This hub holds the front idler of a rubber track and slides along a fork to set the tension. It doesn't rotate; the axle inside it does.

Distances are from the hub's middle, along its axis:

- Two fork walls, each with a 50.2 mm slot, stand from 16.06 to 28.76 on both sides. They must guide the hub both ways along its axis.
- Two sealed 6004 bearings (20 × 42 × 12) have their outer faces at 23.5. Their inner rings are pressed on the axle.
- The end of an M12 screw pushes on the hub's middle, between the walls.
- The wheels' inner faces turn at 35.

A kerb can strike the idler with 4.5 kN across the slide. Expect mud and water. Sixty a year.

The fork walls have to be held from both faces, so I turn a groove for each into one solid hub. The groove floor is 50 mm, for the 50.2 mm slot. It runs from 15.86 to 28.96, which leaves 0.2 mm at each face of the wall: free to slide, too tight to cock much.

Flanges of 68 mm, 4 mm thick, stand on both sides of each groove and overlap the slot's edges by 9 mm. The outer ones end at 32.96, 2 mm short of the wheels. Between the inner flanges a 23.7 mm waist gives the screw's end its place.

The bearings are already tight on the axle, so their outer rings get a sliding 42 mm H7 seat against shoulders at 11.5. That keeps their running clearance. The wall over the bearings is 4 mm under the grooves.

The hub is turned from S235 bar, with a bearing seat cut in each end. Zinc plating keeps the grooves from rusting fast.

The model, in FreeCAD:

```python
"""Idler hub."""

import FreeCAD as App
import Part
from FreeCAD import Vector

FRAME_T = 4.76
STAY_T = 7.94
LEAD_IN = 0.5
PRESS = 0.02
BALL_BEARINGS = {"6001": (12, 17.1, 28, 8), "6004": (20, 27, 42, 12), "6005": (25, 32, 47, 12)}  # bore, inner ring, outside, width
TIGHT_OUTSIDE = {"6005"}  # only the ring that turns is pressed: the outer one in the sprockets, the inner one on axles and worms
SEATS = {number: (outside - PRESS if number in TIGHT_OUTSIDE else outside, width) for number, (_, _, outside, width) in BALL_BEARINGS.items()}  # N7, or H7
FRAME_GAP = 24  # from the track's middle to each frame plate
FRAME_OUT = FRAME_GAP + FRAME_T
CHEEK_T = STAY_T
HUB_SPIGOT = 50
HUB_HALF = 23.5
HUB_BORE = 37
IDLER_FLANGE, IDLER_FLANGE_T, IDLER_PLAY = 68, 4, 0.2


def turned(*corners):
    """Revolves a half section of (diameter, z) or (diameter, z, chamfer) about Z."""
    points = [Vector(c[0] / 2, 0, c[1]) for c in corners]
    profile = []
    for i, corner in enumerate(corners):
        point = points[i]
        if len(corner) == 3:
            for neighbour in (points[i - 1], points[(i + 1) % len(points)]):
                profile.append(point + (neighbour - point).normalize() * corner[2])
        else:
            profile.append(point)
    face = Part.Face(Part.makePolygon(profile + profile[:1]))
    return face.revolve(Vector(0, 0, 0), Vector(0, 0, 1), 360)


IDLER_GROOVE = (FRAME_GAP - CHEEK_T - IDLER_PLAY, FRAME_OUT + IDLER_PLAY)


def make_idler_hub():
    (seat, width), (inner, outer) = SEATS["6004"], IDLER_GROOVE
    waist, end = inner - IDLER_FLANGE_T, outer + IDLER_FLANGE_T
    half = [(HUB_SPIGOT, waist), (IDLER_FLANGE, waist), (IDLER_FLANGE, inner), (HUB_SPIGOT, inner), (HUB_SPIGOT, outer), (IDLER_FLANGE, outer), (IDLER_FLANGE, end, LEAD_IN), (seat, end, LEAD_IN),
            (seat, HUB_HALF - width), (HUB_BORE, HUB_HALF - width)]
    # a groove holds each fork wall, a frame plate with a cheek welded to its inner face, from both sides
    return turned(*half, *[(d, -z, *c) for d, z, *c in half[::-1]])


result = make_idler_hub()
Part.show(result)
```
